Between the two 0.7 mm skins of a drone's wing, ahead of the main spar, something light must hold the skins in shape and give them a surface to be bonded to where they meet at the leading edge. Distances count outward from the aircraft's centreline and forward from the spar's centre. The room runs from 332 to 607 mm outward. It starts 3 mm ahead of the spar's centre and ends at the leading edge, 156 mm ahead at the inner end and 110 mm at the outer. The wing is symmetrical, about 30 mm thick at the inner end and 23 mm at the outer. Air pressure on the skins is slight, about 0.3 kPa at 4 g, but hands grip the wing. Trapped air would blister the skins in sun and at height; it can escape through openings in the spar. The two wings need 600 a year.

Solid foam would fill the room but carry needless mass, so the core is a lattice. Four ribs, 5 mm wide at the middle plane and 88 mm apart, run fore and aft. One 5 mm bar crosses them 48 mm ahead of the spar, and a rim along the leading edge takes the joint between the skins.

It is rigid closed-cell foam, shaped in a shut two-part mould. The windows widen by 1.5° a side from the middle plane, so both mould halves draw out of them, and their corners have 3 mm radii. The core's two end faces and the ribs' rear ends stand up to 14 mm deep in each half, and if they were square they would drag in the mould. So they lean in by 1.5° from the middle plane too, which takes up to 0.4 mm off them at the skins.

The rear cells are open toward the spar. The front cells would be shut, so a notch 2 mm deep crosses the bar in each of the three bays and lets them breathe; it must stay free of glue. Because the section is symmetrical, the same core turned round fits the other wing, and one mould serves all 600.

CAD program (CadQuery, mm):

```python
"""Nose core. Ribs, a bar and a rim ahead of the main spar. The skins meet on the rim, each with a lap of 13.
x counts outward from the aircraft's centreline; z runs forward, with the spar's centre at z = 352; the belly faces -y."""

import math
import cadquery as cq

HEIGHT = 680
SKIN = 0.7
BOND = 0.15
DRAFT = 4
LINING = SKIN + BOND
LEADING_EDGE = [(90, 536), (110, 524), (130, 517), (160, 514), (240, 513), (305, 510), (375, 505), (470, 496), (520, 488), (565, 477), (600, 465), (640, 447)]
HALF_THICK = [(90, 23), (110, 20.5), (130, 18.5), (160, 17.5), (400, 14.2), (640, 11)]  # symmetrical section
HALF_AT_HINGE = [(90, 8.5), (640, 5.2)]
WING_STATIONS = [92, 104, 118, 134, 154, 180, 215, 260, 305, 350, 395, 440, 480, 520, 555, 585, 610, 632]
HINGE_Z = 227
SLIT = 1.5
BEVEL = 19
SPAR_Z = 352
CAP_W = 6
CORE_RIBS, CORE_BAR, CORE_RIM, CORE_DRAFT = range(249, 610, 88), 5, 12, 1.5
NOSE_BAR = 400
VENT_R, VENT_DEPTH, VENT_L = 2.5, 2, 16


def sin(angle):
    return math.sin(math.radians(angle))


def cos(angle):
    return math.cos(math.radians(angle))


def tan(angle):
    return math.tan(math.radians(angle))


def steps(start, end, count):
    return [start + (end - start) * k / count for k in range(count + 1)]


def fair(table, s):
    """The value at s on a fair curve through a table's rows, which never overshoots them."""
    at, value = [row[0] for row in table], [row[1] for row in table]
    rates = [(v - u) / (b - a) for a, b, u, v in zip(at, at[1:], value, value[1:])]
    slopes = [rates[0], *(2 * p * q / (p + q) if p * q > 0 else 0 for p, q in zip(rates, rates[1:])), rates[-1]]
    k = sum(a <= s for a in at[1:-1])
    step = at[k + 1] - at[k]
    t = (s - at[k]) / step
    return (1 + 2 * t) * (1 - t) ** 2 * value[k] + t * (1 - t) ** 2 * step * slopes[k] + t * t * (3 - 2 * t) * value[k + 1] + t * t * (t - 1) * step * slopes[k + 1]


def naca(u):
    """Thickness along the chord of a NACA four-digit section, 1 at its thickest."""
    return 2.969 * math.sqrt(u) - 1.26 * u - 3.516 * u**2 + 2.843 * u**3 - 1.015 * u**4


def wing_curve(x, t):
    """The wing's half section at x, as z + y j. t: 0 to 1 from the leading edge aft, 1 to 2 the corner, then the hinge bevel."""
    front, thick, rear = fair(LEADING_EDGE, x), fair(HALF_THICK, x), fair(HALF_AT_HINGE, x)
    chord, fixed, corner = front - HINGE_Z - SLIT - rear * tan(BEVEL), 0.78, 2.5

    def surface(v):
        y = math.copysign(thick * naca(fixed * v * v) + (rear - thick * naca(fixed)) * v**4, v)
        return complex(front - chord * v * v - tan(DRAFT) * y * (1 - v * v), y)

    end, down = math.sqrt(1 - corner / chord), corner * complex(-sin(BEVEL), -cos(BEVEL))
    if t <= 1:
        return surface(t * end)
    if t <= 2:
        return surface(end) * (2 - t) ** 2 + surface(1) * (1 - (2 - t) ** 2) + down * (t - 1) ** 2
    return surface(1) + down * (t - 1)


def wing_point(x, t, wall):
    """The point of the section that lies a wall inside the surface."""
    e = 0.001
    way = wing_curve(x, t + e) - wing_curve(x, t - e)
    normal = 1j * way / abs(way)
    slope = ((wing_curve(x + e, t) - wing_curve(x - e, t)) / (2 * e) / normal).real
    return wing_curve(x, t) + normal * wall * math.hypot(1, slope)


def wing_height(x, z, wall=LINING):
    """Half the wing's thickness at a place, less a wall."""
    low, high = 0, 1
    for _ in range(30):
        t = (low + high) / 2
        low, high = (t, high) if wing_point(x, t, wall).real > z else (low, t)
    return wing_point(x, t, wall).imag


def wing_section(x, wall):
    """The closed outline of the wing at x, a wall inside the surface."""
    def place(p):
        return cq.Vector(x, p.imag, p.real)

    def curve(run, first, last):
        ways = [first / abs(first) * abs(run[1] - run[0]), last / abs(last) * abs(run[-1] - run[-2])]
        tangents = [cq.Vector(0, way.imag, way.real) for way in ways]
        return cq.Edge.makeSpline([place(p) for p in run], tangents, parameters=list(range(len(run))), scale=False)

    def mirrored(run, first, last):
        return [p.conjugate() for p in run[::-1]], -last.conjugate(), -first.conjugate()

    top = [complex(wing_point(x, 0, wall).real, 0), *(wing_point(x, t, wall) for t in steps(0, 1, 14)[1:])]
    corner = [top[-1], *(wing_point(x, t, wall) for t in steps(1, 2, 4)[1:])]
    bevel = wing_point(x, 3, wall) - corner[-1]
    tail = corner[-1] - bevel * corner[-1].imag / bevel.imag
    upper = (top, complex(-tan(DRAFT), 1), top[-1] - top[-2])
    turn = (corner, top[-1] - top[-2], bevel)
    return cq.Wire.assembleEdges([
        curve(*upper),
        curve(*turn),
        cq.Edge.makeLine(place(corner[-1]), place(tail)),
        cq.Edge.makeLine(place(tail), place(corner[-1].conjugate())),
        curve(*mirrored(*turn)),
        curve(*mirrored(*upper)),
    ])


def core_window(*outline):
    """A window of a foam lattice, which widens from the parting."""
    sketch = cq.Sketch().polygon([*outline, outline[0]]).vertices().fillet(3)
    return cq.Workplane("XZ").placeSketch(sketch).extrude(20, both=True, taper=-CORE_DRAFT)


def between(places):
    """The gaps between bars that stand at these places."""
    return [(a + CORE_BAR / 2, b - CORE_BAR / 2) for a, b in zip(places, places[1:])]


def oblong(xs, zs):
    return (xs[0], zs[0]), (xs[1], zs[0]), (xs[1], zs[1]), (xs[0], zs[1])


ribs, low = CORE_RIBS[1:], SPAR_Z + CAP_W / 2 + 0.1
start, end = ribs[0] - CORE_BAR / 2, ribs[-1] + CORE_BAR / 2
windows = [oblong(xs, between((low - 10, NOSE_BAR))[0]) for xs in between(ribs)]
windows += [((a, NOSE_BAR + CORE_BAR / 2), (b, NOSE_BAR + CORE_BAR / 2), *((x, fair(LEADING_EDGE, x) - CORE_RIM) for x in (b, a))) for a, b in between(ribs)]
vents = [sum(xs) / 2 for xs in between(ribs)]

# Foam that fills the wing between two stations and two heights, but for its windows
stations = [start - 1, *(x for x in WING_STATIONS if start + 10 < x < end - 10), end + 1]
wing = cq.Solid.makeLoft([wing_section(x, LINING - 0.05) for x in stations])
block = (
    cq.Workplane("XZ")
    .polyline(oblong((start, end), (low, HEIGHT)))
    .close()
    .extrude(20, both=True, taper=CORE_DRAFT)  # the ends lean in from the parting, to draw from the mould
)
core = cq.Workplane(obj=wing).intersect(block)
for window in windows:
    core = core.cut(core_window(*window))

# Round notches across the bar, kept free of glue, through which the shut cells between the skins breathe
notches = (
    cq.Workplane("XY", origin=(0, 0, NOSE_BAR))
    .pushPoints([(x, wing_height(x, NOSE_BAR) + VENT_R - VENT_DEPTH) for x in vents])
    .circle(VENT_R)
    .extrude(VENT_L / 2, both=True)
)

result = core.cut(notches)
```
